A quarter-turn cartridge opens and shuts a shower valve. This part is its housing. Zero is the valve's mounting face; minus is inward.

- Valve: 21.2 mm bore from 0 to −2.65 for an O-ring, G1/2 female thread from −2.65 to −10, 24 mm chamber from −10 to −23.7, then a 19 mm bore to a flat seat at −24 with a 12 mm inlet. In front, a recess 25 mm across and 3 mm deep. Water leaves through the chamber.
- Two ceramic discs, 14.8 mm across, meet at −18.5. The rear one is 2.4 mm thick and must not turn; it has two 2.8 mm round lugs centred 6.7 mm out.
- A rubber ring, 17 mm outside and 4 mm thick, seals between rear disc and seat. It must hold the discs in until the cartridge is fitted.
- Stem: 14.6 mm flange from −14 to −9 with a 0.5 mm washer in front, 9.93 mm shaft, clip at +10.1. A 3 mm pin, 18 mm long, crosses the flange at −11.5.
- The stem turns 90°, with 5 N m at each stop.
- A trim collar screws on in front.
- 10 bar. 20,000 a year.

The discs, stem and seal all go in from the rear, so the housing is a stepped tube, turned from CW617N brass. A 15 mm bore takes discs and flange. A 10 mm bore in front carries the shaft.

Water leaves sideways through two windows, 8.5 mm long, milled just in front of the lapped faces. Their edges also serve as stops: half-round seats, 3.3 mm wide, catch the cross pin after 90°. At 5 N m each pin end presses with about 300 N.

The rear disc's lugs lie in two 3 mm flutes. These reach 8.2 mm from the axis, and the gland behind them has a radius of 8.3 mm, so its wall stays unbroken. The gland's 16.6 mm bore grips the 17 mm seal, which keeps the discs in during assembly.

The nose is 18.4 mm, to pass the valve's G1/2 thread, which may be as narrow as 18.63 mm inside. An O-ring behind the 24 mm flange seals the thread. In front are a 17 mm hexagon for fitting and an M16 × 1 thread for the collar.

The part in CadQuery (millimetres):

```python
"""Flow cartridge. Half-round seats in the ports' edges stop the stem's pin. The fixed disc's lugs lie in two flutes, in front of the base seal's unbroken gland."""

from math import asin, cos, degrees, radians
import cadquery as cq

NECK_DEPTH = 25
FLOW_SWING = 90
G12 = (20.955, 1.814)  # ISO 228 G1/2
M16 = (16, 1)
RELIEF = 1.5
CARTRIDGE_RING = (18, 2)
GROOVE_W = {1.5: 2, 2: 2.65}  # by cord
BORE_D = 43
SHAFT_BORE = 10
WASHER_T = 0.5
STEM_FLANGE_T = 5
STOP_PIN_D = 3
STOP_SEAT_D = 3.3
CARTRIDGE_SEAT = 27
NOSE_D, NOSE_BORE, NOSE_TIP, NOSE_END, NOSE_FLOOR = 18.4, 15, -23.6, -9.5, -8.5
CARTRIDGE_D, CARTRIDGE_T, CARTRIDGE_AF, CARTRIDGE_HEX_END, CARTRIDGE_END = 24, 1.5, 17, 5, 10
TURNING_T = 4.5
FLUTE_D = 3
LUG_R = 6.7
GLAND_D = 16.6
GLAND_FLOOR = -20.4
CARTRIDGE_DEPTH = NECK_DEPTH + CARTRIDGE_SEAT
STEM_DEPTH = CARTRIDGE_DEPTH + NOSE_FLOOR - WASHER_T
LAPPED_DEPTH = STEM_DEPTH - STEM_FLANGE_T - TURNING_T
PORT_FROM, PORT_W = LAPPED_DEPTH - CARTRIDGE_DEPTH + 0.4, 8.5
STOP_LEVEL, STOP_ANGLE = NOSE_FLOOR - WASHER_T - STEM_FLANGE_T / 2, FLOW_SWING / 2 - degrees(asin((STOP_SEAT_D - STOP_PIN_D) / NOSE_BORE))
PORT_OFF = NOSE_BORE / 2 * cos(radians(STOP_ANGLE))


def level(z):
    return cq.Workplane("XY", origin=(0, 0, z))


def groove(d, start, end):
    return level(start).circle(d / 2 + 4).circle(d / 2).extrude(end - start)


def relief(thread, start, end):
    return groove(thread[0] - 1.5 * thread[1], start, end)


# Half the section about Z, as (diameter, z), with its chamfers
profile = [
    (GLAND_D, NOSE_TIP + 0.2), (GLAND_D + 0.4, NOSE_TIP),
    (NOSE_D, NOSE_TIP), (NOSE_D, NOSE_END),
    (G12[0], NOSE_END + 1.3), (G12[0], 0),
    (CARTRIDGE_D, 0), (CARTRIDGE_D, CARTRIDGE_T - 0.3), (CARTRIDGE_D - 0.6, CARTRIDGE_T),
    (CARTRIDGE_AF + 2, CARTRIDGE_T), (CARTRIDGE_AF + 2, CARTRIDGE_HEX_END - 0.3), (CARTRIDGE_AF + 1.4, CARTRIDGE_HEX_END),
    (M16[0], CARTRIDGE_HEX_END), (M16[0], CARTRIDGE_END - 0.7), (M16[0] - 1.4, CARTRIDGE_END),
    (SHAFT_BORE, CARTRIDGE_END), (SHAFT_BORE, NOSE_FLOOR + 0.5), (SHAFT_BORE + 1, NOSE_FLOOR),
    (NOSE_BORE, NOSE_FLOOR), (NOSE_BORE, GLAND_FLOOR), (GLAND_D, GLAND_FLOOR),
]
cartridge = (
    cq.Workplane("XZ")
    .polyline([(d / 2, z) for d, z in profile])
    .close()
    .revolve(360, (0, 0, 0), (0, 1, 0))
)
cartridge = cartridge.cut(groove(CARTRIDGE_RING[0], -GROOVE_W[2], 0))
cartridge = cartridge.cut(relief(M16, CARTRIDGE_HEX_END, CARTRIDGE_HEX_END + RELIEF))

# Hexagon
cartridge = cartridge.cut(
    level(CARTRIDGE_T)
    .circle(BORE_D / 2)
    .polygon(6, CARTRIDGE_AF / cos(radians(30)))
    .extrude(CARTRIDGE_HEX_END - CARTRIDGE_T)
)

# Stop seats
for angle in STOP_ANGLE, -STOP_ANGLE:
    seat = (
        cq.Workplane("YZ")
        .circle(STOP_SEAT_D / 2)
        .extrude(NOSE_D, both=True)
        .rotate((0, 0, 0), (0, 0, 1), angle)
        .translate((0, 0, STOP_LEVEL))
    )
    cartridge = cartridge.cut(seat)

# Ports
cartridge = cartridge.cut(
    level(PORT_FROM)
    .pushPoints([(PORT_OFF + BORE_D / 2, 0), (-PORT_OFF - BORE_D / 2, 0)])
    .rect(BORE_D, BORE_D)
    .extrude(PORT_W)
)

# Flutes
cartridge = cartridge.cut(
    level(NOSE_TIP)
    .pushPoints([(0, LUG_R), (0, -LUG_R)])
    .circle(FLUTE_D / 2)
    .extrude(PORT_FROM - NOSE_TIP)
)

result = cartridge
```
